- Job: show four status lights at the front of a fan panel, and guide its power button.
- Datum: centre of the panel's flat back; x along, y up, z forwards.
- Panel: blind holes, 4 mm wide and 1.2 mm deep, at (±20, 7). Light must leave through slots at (±60.5, -0.5) and (±60.5, 12.2). Nothing may show in front.
- Light sources: on a board whose front is at z = -21.2, at x = ±48 and the same heights y.
- Button: axis (0, 7), barrel 18 mm across and 11 mm long, resting against the panel; moves back 3 mm.
- Its spring: 15.6 mm outside, rear end at z = -17.2, pushing 1.1 N at rest and 2.4 N pressed.
- Switch on that axis: 8.5 mm square, reaching up to z = -13.
- Flame class V-0; 3,000 a year.

Guiding light and guiding a button both need a part on the panel's back, so one moulding in clear V-0 polycarbonate does both.

Each 3 mm square pipe starts 2 mm in front of the board, runs forwards, turns at a 45° face, crosses 12.5 mm sideways and turns again into its slot. Polycarbonate reflects totally above about 39°, so the faces need no coating.

The cup's bore is 18.2 mm at its narrow end, 0.2 mm over the barrel. A step 0.3 mm beyond the button's travel leads to the spring's seat. A 13.6 mm hole in the floor clears the switch, which measures 12 mm across its corners.

A 50 x 26 mm pad, 2 mm thick, is taped to the panel. The pressed spring loads its roughly 1,000 mm² with under 3 kPa. Two 3.9 mm pins locate it, and a spine with two cross bars holds the pipes. Cup and pipes have 0.6° of draft.

The model, in FreeCAD:

```python
"""Light guide. It hangs under z = 0, the face's back. Each pipe turns its light twice, at faces of 45 degrees."""

import math
import FreeCAD as App
import Part
from FreeCAD import Vector

VENT_W, VENT_PITCH = 4.5, 9
SLANT = 45
VENT_INNER = 58
VENT_SPLIT = 96
TRAY_H = 34.8
BUTTON_Y = 7
BARREL_D, BARREL_L, BUTTON_GAP = 18, 11, 0.5  # the button behind the face, and its play over the switch's stem
SPRING_L = 9
SPRING_SEAT = 16
GUIDE_T, GUIDE_PAD, GUIDE_SPINE, GUIDE_BAR = 2, (50, 26), 5, 2
GUIDE_PINS, GUIDE_HOLE, GUIDE_DEEP = [(-20, BUTTON_Y), (20, BUTTON_Y)], 4, 1.2  # blind holes in the face locate it
CUP_BORE, CUP_HOLE, CUP_FLOOR = BARREL_D + 0.2, 13.6, 1.5
PIPE, PIPE_GAP, LED_X, LIGHT_X, LIGHT_SLOTS = 3, 2, 48, VENT_INNER + 2.5, (3, 4)  # from each LED to the inner end of a slanted slot
DRAFT = 0.6  # degrees, on the mouldings
STANDOFF_L = 12
BOARD_T = 1.6
SWITCH_TOP = 12.5
STROKE = 2.5
BOARD_TOP = STANDOFF_L + BOARD_T
BUTTON_Z = TRAY_H - BARREL_L
BUTTON_RECESS = BOARD_TOP + SWITCH_TOP + BUTTON_GAP - BUTTON_Z  # its floor pushes the stem
BUTTON_STROKE = BUTTON_GAP + STROKE
SPRING_Z = BUTTON_Z + BUTTON_RECESS - SPRING_L


def slant_x(y, inward=0):
    """x at y of the slanted line on which the lengthwise slots end, moved square to itself toward the middle."""
    return VENT_SPLIT + y / math.tan(math.radians(SLANT)) - inward / math.sin(math.radians(SLANT))


def light_rows():
    """y of the light pipes, each in the middle of its slanted slot."""
    return [(LIGHT_X - slant_x(0, k * VENT_PITCH - VENT_W / 2)) * math.tan(math.radians(SLANT)) for k in LIGHT_SLOTS]


def profile(points, y):
    """Face in the plane at y, from its corners (x, z)."""
    corners = [Vector(x, y, z) for x, z in points]
    return Part.Face(Part.makePolygon(corners + corners[:1]))


def leg_section(size, z):
    """Square outline of a pipe's leg at z."""
    h = size / 2
    corners = [Vector(LED_X + x, y, z) for x, y in [(-h, -h), (h, -h), (h, h), (-h, h)]]
    return Part.makePolygon(corners + corners[:1])


def plate(length, width, x, y):
    """Plate of the guide's thickness under z = 0, centred on (x, y)."""
    return Part.makeBox(length, width, GUIDE_T, Vector(x - length / 2, y - width / 2, -GUIDE_T))


rows, half, land, bar_x = light_rows(), PIPE / 2, 0.5, (LED_X + LIGHT_X) / 2
lean, bore, seat = math.tan(math.radians(DRAFT)), CUP_BORE / 2, SPRING_SEAT / 2
step, floor = -BARREL_L - BUTTON_STROKE - 0.3, SPRING_Z - TRAY_H  # the switch bottoms before the button meets the step
drop = BOARD_TOP + PIPE_GAP + PIPE - TRAY_H
tip = PIPE + 2 * lean * drop
middle = sum(rows) / 2

leg = Part.makeLoft([leg_section(PIPE, -PIPE), leg_section(tip, drop - PIPE)], True)
pipe = profile(
    [(LED_X - half, -PIPE), (LIGHT_X - half, -PIPE), (LIGHT_X + half - land, -land), (LIGHT_X + half - land, 0), (LED_X + half, 0)],
    -half,
).extrude(Vector(0, PIPE, 0)).fuse(leg)
pair = [pipe, pipe.mirror(Vector(0, 0, 0), Vector(1, 0, 0))]
pipes = [p.translated(Vector(0, y, 0)) for p in pair for y in rows]

# the taped pad, and a spine with two bars that hold the pipes
spine = plate(2 * bar_x, GUIDE_SPINE, 0, middle)
bars = [plate(GUIDE_BAR, rows[1] - rows[0], x, middle) for x in (-bar_x, bar_x)]
opening = Part.makeCylinder(bore + GUIDE_T / 2, GUIDE_T, Vector(0, BUTTON_Y, -GUIDE_T))
pad = plate(*GUIDE_PAD, 0, BUTTON_Y)
upright = [e for e in pad.Edges if abs(e.Vertexes[0].Z - e.Vertexes[1].Z) > GUIDE_T / 2]
pad = pad.makeFillet(3, upright).multiFuse([spine] + bars).cut(opening)

# the button's cup
cup = profile(
    [
        (bore - lean * step, 0), (bore, step), (seat + lean * (step - floor), step), (seat, floor), (CUP_HOLE / 2, floor), (CUP_HOLE / 2, floor - CUP_FLOOR),
        (seat + CUP_FLOOR, floor - CUP_FLOOR), (bore + GUIDE_T, step), (bore + GUIDE_T - lean * step, 0),
    ],
    BUTTON_Y,
).revolve(Vector(0, BUTTON_Y, 0), Vector(0, 0, 1), 360)
pins = [Part.makeCylinder(GUIDE_HOLE / 2 - 0.05, GUIDE_DEEP - 0.2, Vector(x, y, 0)) for x, y in GUIDE_PINS]

result = pad.multiFuse(pipes + [cup] + pins).removeSplitter()
Part.show(result)
```
